This base carries the board, fan and inlet of a server power supply and forms the floor, left side and front of a case 68 wide, 187 deep and 38.8 high, in a bay 41 high. In mm from the front lower left corner (x right, y back, z up), a 40 fan with holes on 32 centres sits at x 21.6, z 20.2, a snap-in inlet needs 20 x 27.5 at x 55.6, z 16.2, and standoffs need 4.2 holes at x,y 5.9,60.3; 61.1,29.5; 27.5,142; 5.9,181; 61.1,181; 61.1,128 and 62,22. A handle screwed to the left side at y -4.4, z 19.3 pulls forward with 75 N, the cover's M3 screws enter the right side at y,z 12.4,32.6; 182.2,11 and 182.2,28.8 and the top at x,y 4.4,70, and 200,000 are needed a year. The front also needs a 4.2 hole for a lamp at x 48.3, z 35 and an opening for the cover's latch from x 54 to 65.6 above z 31.7. A bracket holds the handle's right end. Its ear comes through the front at x 42.4 to 43.2, z 15.3 to 23.3; its peg stands in the floor's edge at x 42.4 to 43.2, y 5 to 11, and pulls forward there with 38 N.

At 200,000 a year a progressive die pays, so the tray is one piece of 0.8 mm galvanised steel with 0.8 mm inside bends and relief cuts beside them.

The fan and two sheets would stand 41.6 mm high, over the bay's 41. The floor is therefore cut away under the fan, and the front plate alone rises to 40.4 mm. The fan guard is pierced in that plate, with curved spokes 1.5 mm wide.

The handle's ear is the left wall carried straight forward, so the pull meets no bend. Beside the countersink, (8 − 4.7) × 0.8 = 2.6 mm² carries 75 N, or 28 MPa. The bracket's peg, its tip rounded by 0.2, bears on the floor's notch over 0.6 × 0.8 = 0.48 mm² with 38 N, or 79 MPa.

Sheet this thin holds too little thread for M3. Collars drawn 1 mm inward bring it to 1.8 mm. On the right, a return flange and a rear post carry the side screws, and three floor tongues reach out to locate the cover's wall.

The model, in build123d:

```python
"""Tray."""

import math
from build123d import *

W, L, H, H_FAN = 68, 187, 38.8, 40.4
T, R = 0.8, 0.8  # sheet, inside bend radius
B = T + R  # a bend ends this far from the outside faces
RELIEF, SEAM = 1, 0.2
TONGUES, TONGUE_L = (22.5, 96, 171.5), 11  # the floor's tongues, in notches of the cover's wall
LIP_H = 8
PEG_Y, PEG_L, PEG_H = 154, 10, 39.4  # the left wall's peg through the cover's edge
SIDE_SCREW = (12.4, 32.6)  # y, z
REAR_SCREWS = [(182.2, 11), (182.2, 28.8)]
TOP_SCREW, TOP_TAB_W = (4.4, 70), 8  # x, y
FLANGE_L, FLANGE_H = 16, 36  # the front plate's return flange
HOOK_Y, HOOK_L = 6.5, 4  # the front plate hooks into the cover
CSK_CONE = 120
COLLAR_H = 1
FAN_X, FAN_Z, FAN_S, FAN_L, FAN_PITCH, FAN_HOLE = 21.6, H_FAN / 2, 40, 28, 32, 3.5
FAN_BAY = (FAN_X + FAN_S / 2 + SEAM, T + FAN_L + 0.5)  # floor and cover are cut away to this x and y
GUARD_D, GUARD_HUB, GUARD_SIDE, GUARD_BAR, SPOKE_W = 39, 21, 20, 1.3, 1.5
BROW_W = 37.4  # the front plate follows the fan beyond the case
FAN_RIVETS = [(FAN_X + i * FAN_PITCH / 2, FAN_Z + k * FAN_PITCH / 2) for i in (-1, 1) for k in (-1, 1)]
HANDLE_W = 2 * FAN_X
HANDLE_Z = 19.3
EAR_L, EAR_H, EAR_HOLE_Y = 7.8, 8, -4.4
EAR_CSK = 4.7
EAR_HOLE = 2.8
BRACKET_PEGS = (5, 11)
BRACKET_PLAY = 0.1
INLET_X = 55.6
INLET_Z = 16.2
INLET_FACE = (23.6, 31, 3)
INLET_CUT, INLET_CORNER = (20, 27.5), 5  # the stock snap-in cut-out, with two corners cut on the earth side
LAMP_AT = (48.3, 35)
LAMP_HOLE = 4.2
WINDOW_X, WINDOW_Z = (54, W - T - B), INLET_Z + INLET_FACE[1] / 2
POSTS = [(5.9, 60.3), (61.1, 29.5), (27.5, 142), (5.9, 181), (61.1, 181), (61.1, 128)]
EARTH_AT = (62, 22)
POST_D = 4.2
MIN, MID, MAX = Align.MIN, Align.CENTER, Align.MAX
DOWN = (MID, MID, MAX)
X, Y, Z = Vector(1, 0, 0), Vector(0, 1, 0), Vector(0, 0, 1)


def outline(*corners):
    """A face from corners (x, y) or (x, y, radius)."""
    with BuildSketch(mode=Mode.PRIVATE) as face:
        points = [c[:2] for c in corners]
        clockwise = sum(a[0] * b[1] - a[1] * b[0] for a, b in zip(points, points[1:] + points[:1])) < 0
        Polygon(*points[::-1] if clockwise else points, align=None)
        for x, y, radius in (c for c in corners if len(c) == 3):
            fillet(face.vertices().sort_by_distance((x, y, 0))[0], radius)
    return face.sketch


def span(x0, x1, y0, y1, radius=0):
    """A rectangle between its sides."""
    return outline(*[(x, y, radius) if radius else (x, y) for x, y in ((x0, y0), (x1, y0), (x1, y1), (x0, y1))])


def bend(start, a, b, length, t=T, r=R):
    """A square bend: its axis runs from start along a x b, its metal from direction a round to b."""
    with BuildPart(mode=Mode.PRIVATE) as arc:
        with BuildSketch(Plane(start, a, a.cross(b))):
            Circle(r + t)
            Circle(r, mode=Mode.SUBTRACT)
            Rectangle(r + t, r + t, align=MIN, mode=Mode.INTERSECT)
        extrude(amount=length)
    return arc.part


def facing(point, normal):
    return Plane(point, z_dir=normal).location


COVER_SEATS = [(Vector(W, y, z), X) for y, z in (SIDE_SCREW, *REAR_SCREWS)] + [(Vector(*TOP_SCREW, H), Z)]
COLLARS = [(point - normal * T, normal) for point, normal in COVER_SEATS]
EAR_SEATS = [(Vector(0, EAR_HOLE_Y, HANDLE_Z), -X), (Vector(HANDLE_W, EAR_HOLE_Y, HANDLE_Z), X)]


def guard_windows():
    """The four windows of the fan guard, between curved spokes, about the fan's axis."""
    with BuildSketch(mode=Mode.PRIVATE) as spoke:
        x = (GUARD_SIDE + SPOKE_W) / 2
        with BuildLine():
            Line((x, FAN_S / 2), (x, 16))
            TangentArc((x, 16), (6.8, 6.8), tangent=(0, -1))
        trace(line_width=SPOKE_W)
    with BuildSketch(mode=Mode.PRIVATE) as windows:
        Circle(GUARD_D / 2)
        Rectangle(GUARD_SIDE, FAN_S)
        Rectangle(HANDLE_W - 2 * T, GUARD_SIDE)
        Rectangle(HANDLE_W, H_FAN - 2 * GUARD_BAR, mode=Mode.INTERSECT)
        Circle(GUARD_HUB / 2, mode=Mode.SUBTRACT)
        with PolarLocations(0, 4):
            add(spoke.sketch, mode=Mode.SUBTRACT)
        fillet(windows.vertices().filter_by(lambda v: math.hypot(v.X, v.Y) < GUARD_HUB / 2 + 0.01), 0.5)
    return windows.sketch


def bracket_notch():
    """In the fan bay's edge, for a peg of the handle bracket."""
    return span(FAN_BAY[0] - 1, HANDLE_W + BRACKET_PLAY, BRACKET_PEGS[0] - BRACKET_PLAY, BRACKET_PEGS[1] + BRACKET_PLAY)


def inlet_section(play=0):
    """The cut-out, or with play the inlet's body, about its middle."""
    w, h, c = INLET_CUT[0] / 2 - play, INLET_CUT[1] / 2 - play, INLET_CORNER
    return outline((-w, -h, 1), (w - c, -h), (w, c - h), (w, h - c), (w - c, h), (-w, h, 1))


right = W - T  # outside of the lips and the return flange
brow = [FAN_X + k * BROW_W / 2 for k in (-1, 1)]
ear = [HANDLE_Z + k * EAR_H / 2 for k in (-1, 1)]
tab = [TOP_SCREW[1] + k * TOP_TAB_W / 2 for k in (-1, 1)]
through = [INLET_Z + k * (INLET_CUT[1] / 2 - INLET_CORNER + 2) for k in (-1, 1)]  # here the cut-out runs through the return flange's bend
end, gap = L - T - SEAM, TONGUE_L / 2 + RELIEF
lips = [(a + gap, b - gap, LIP_H) for a, b in zip(TONGUES, TONGUES[1:])] + [(TONGUES[-1] + gap, end, REAR_SCREWS[1][1] + 4)]
with BuildPart() as tray:
    with BuildSketch():  # floor
        add(outline((B, 0), (B + T, 0, 0.5), (B + T, FAN_BAY[1], 1), (*FAN_BAY, 1), (FAN_BAY[0], B), (right - B, B), (right - B, end), (B, end)))
        add(bracket_notch(), mode=Mode.SUBTRACT)
        for y in TONGUES:
            add(span(right - B - 2, W, y - TONGUE_L / 2, y + TONGUE_L / 2, 0.5))
            for k in (-1, 1):
                add(span(right - B - T, W, y + k * TONGUE_L / 2, y + k * gap, 0.4), mode=Mode.SUBTRACT)
        with Locations(*POSTS, EARTH_AT):
            Circle(POST_D / 2, mode=Mode.SUBTRACT)
    extrude(amount=T)
    add(bend((B, 0, B), -Z, -X, end))
    with BuildSketch(Plane.YZ):  # left wall, with the left ear and the peg
        add(outline((0, B), (end, B), (end, H - T, 1), (0, H - T, 1)))
        add(span(-EAR_L, 2, *ear, 0.5))
        add(span(PEG_Y - PEG_L / 2, PEG_Y + PEG_L / 2, H - 3, PEG_H, 0.5))
        add(span(*tab, H - T - B, H), mode=Mode.SUBTRACT)
        for y in (tab[0] - RELIEF, tab[1]):
            add(span(y, y + RELIEF, H - T - B - T, H, 0.4), mode=Mode.SUBTRACT)
    extrude(amount=T)
    add(bend((B, tab[0], H - T - B), -X, Z, TOP_TAB_W))
    with BuildSketch(Plane.XY.offset(H - 2 * T)):  # tab for the top screw
        add(outline((B, tab[0]), (TOP_SCREW[0] + 3, tab[0], 1), (TOP_SCREW[0] + 3, tab[1], 1), (B, tab[1])))
    extrude(amount=T)
    for y0, y1, top in lips:  # right lips and the rear post
        add(bend((right - B, y0, B), X, -Z, y1 - y0))
        with BuildSketch(Plane.YZ.offset(right - T)):
            add(outline((y0, B), (y1, B), (y1, top, 1), (y0, top, 1)))
        extrude(amount=T)
    add(bend((FAN_BAY[0], B, B), -Y, -Z, right - B - RELIEF / 2 - FAN_BAY[0]))
    with BuildSketch(Plane.XZ):  # front plate
        left, hook = T + 2 * SEAM, WINDOW_X[0] - B
        add(outline((left, B + T, 0.5), (brow[0] + RELIEF, B + T, 0.5), (brow[0] + RELIEF, 0, 1), (brow[1], 0, 1), (brow[1], B + T, 0.5),
                    (FAN_BAY[0], B + T, 0.5), (FAN_BAY[0], B), (right - B - RELIEF / 2, B), (right - B - RELIEF / 2, B + RELIEF / 2),
                    (right - B, B + RELIEF / 2), (right - B, WINDOW_Z),
                    (hook - T, WINDOW_Z, 0.4), (hook - T, WINDOW_Z + RELIEF, 0.4), (hook, WINDOW_Z + RELIEF), (hook, H, 0.5),
                    (brow[1], H), (brow[1], H_FAN, 1.4), (brow[0], H_FAN, 1.4), (brow[0], H - T), (left, H - T, 0.5)))
        with Locations((FAN_X, FAN_Z)):
            add(guard_windows(), mode=Mode.SUBTRACT)
        with Locations(*FAN_RIVETS):
            Circle(FAN_HOLE / 2, mode=Mode.SUBTRACT)
        with Locations(LAMP_AT):
            Circle(LAMP_HOLE / 2, mode=Mode.SUBTRACT)
        with Locations((INLET_X, INLET_Z)):
            add(inlet_section(), mode=Mode.SUBTRACT)
        add(span(INLET_X, W, *through), mode=Mode.SUBTRACT)
        add(span(HANDLE_W - 2, HANDLE_W + SEAM, ear[0] - RELIEF, ear[1] + RELIEF, 0.4), mode=Mode.SUBTRACT)
    extrude(amount=-T)
    add(bend((hook, B, WINDOW_Z + RELIEF), -Y, X, H - T - WINDOW_Z - RELIEF))
    with BuildSketch(Plane.YZ.offset(WINDOW_X[0] - T)):  # hook
        y0, y1 = HOOK_Y - HOOK_L / 2, HOOK_Y + HOOK_L / 2
        add(outline((B, WINDOW_Z + RELIEF), (y1, WINDOW_Z + RELIEF, 2), (y1, H, 0.4), (y0, H, 0.4), (y0, H - T), (B, H - T)))
    extrude(amount=T)
    for z0, z1 in ((B + RELIEF / 2, through[0]), (through[1], FLANGE_H)):
        add(bend((right - B, B, z0), -Y, X, z1 - z0))
    with BuildSketch(Plane.YZ.offset(right - T)):  # return flange
        add(outline((B, B + RELIEF / 2), (FLANGE_L, B + RELIEF / 2, 2), (FLANGE_L, FLANGE_H, 1), (B, FLANGE_H)))
        add(span(0, B + T, *through, 0.4), mode=Mode.SUBTRACT)
    extrude(amount=T)
    with Locations(*[facing(*seat) for seat in COLLARS]):  # drawn and tapped M3
        Cylinder((3 + T) / 2, T + COLLAR_H, align=DOWN)
        Hole(1.5, T + COLLAR_H)
    with Locations(facing(*EAR_SEATS[0])):
        CounterSinkHole(EAR_HOLE / 2, EAR_CSK / 2, T, CSK_CONE)

result = tray.part
```
